- The load-bearing bone inside a serving robot's fixed left arm. Thin shells cover it and must not carry the tray.
- Datum: the centre of the shoulder beam. Sizes are to the left, ahead and down.
- Beam: a 32 mm round socket from 110 left inward to 34, crossed by M6 bolts, fore and aft, at 55 and 90.
- The upper arm hangs 198 left. The shell's shoulder opening, about 152 left, is 40 wide and 50 high, centred 6 down.
- The forearm runs ahead at 303 down. Ribs with 32 mm bores slide on from its front end, to 126, 204 and 314 ahead. The hand starts at 318.
- Load: 80 N down at 270 ahead.
- One per robot, 120 a year.

With 80 N at 270 mm ahead, the upper arm bends under 22 N m and the shoulder stub twists under the same. A round tube suits both, fits the 32 mm socket and lets the ribs slide on. I choose 31.75 x 2.3 mm aluminium, which sees 15 MPa in the upright.

One length with two bends avoids welds at shoulder and elbow. The 70 mm centreline radius is only 2.2 diameters, tight for hardened 6061, so the tube is bent in the T4 temper and then aged to T6. The first bend starts 128 mm out, which leaves 18 mm of straight tube outside the beam.

The tube enters the socket by 72 mm, with 4 mm spare. Two 6.1 mm holes fit the M6 bolts closely and stop it turning; each wall sees about 370 N there, or 27 MPa. They are drilled in a jig after bending, so that the forearm comes out level. The front end stops 0.5 mm short of the hand's face.

The model, in build123d:

```python
"""Left core. The origin is on the floor, 1085 below the centre of the shoulder beam; left is +x, ahead is -y and up is +z."""

import functools
from build123d import *

ARM_X, CUFF_Y = 198, -318
FITTED = 6.1
BEAM_Z = 1085
TUBE_D = 31.75
TUBE_WALL = 2.3
CORE_FROM, CORE_BEND, CORE_Z, CORE_END = 38, 70, 782, CUFF_Y + 0.5
CORE_BOLTS = (55, 90)
UP = (0, 0, 1)
AHEAD = (0, -1, 0)


def at(point, way=UP, across=None):
    """A place whose z points this way."""
    return Location(Plane(point, x_dir=across, z_dir=way))


def through(d, reach, places):
    """Holes through a wall of the part that is being built, so far to each side of each place."""
    with Locations(*places):
        Cylinder(d / 2, 2 * reach, mode=Mode.SUBTRACT)


@functools.cache
def make_left_core():
    with BuildPart() as core:
        with BuildLine() as line:
            FilletPolyline((CORE_FROM, 0, BEAM_Z), (ARM_X, 0, BEAM_Z), (ARM_X, 0, CORE_Z), (ARM_X, CORE_END, CORE_Z), radius=CORE_BEND)
        with BuildSketch(Plane.YZ.offset(CORE_FROM)):
            with Locations((0, BEAM_Z)):
                Circle(TUBE_D / 2)
                Circle(TUBE_D / 2 - TUBE_WALL, mode=Mode.SUBTRACT)
        sweep(path=line.line)
        through(FITTED, TUBE_D, [at((x, 0, BEAM_Z), AHEAD) for x in CORE_BOLTS])
    return core.part


result = make_left_core()
```
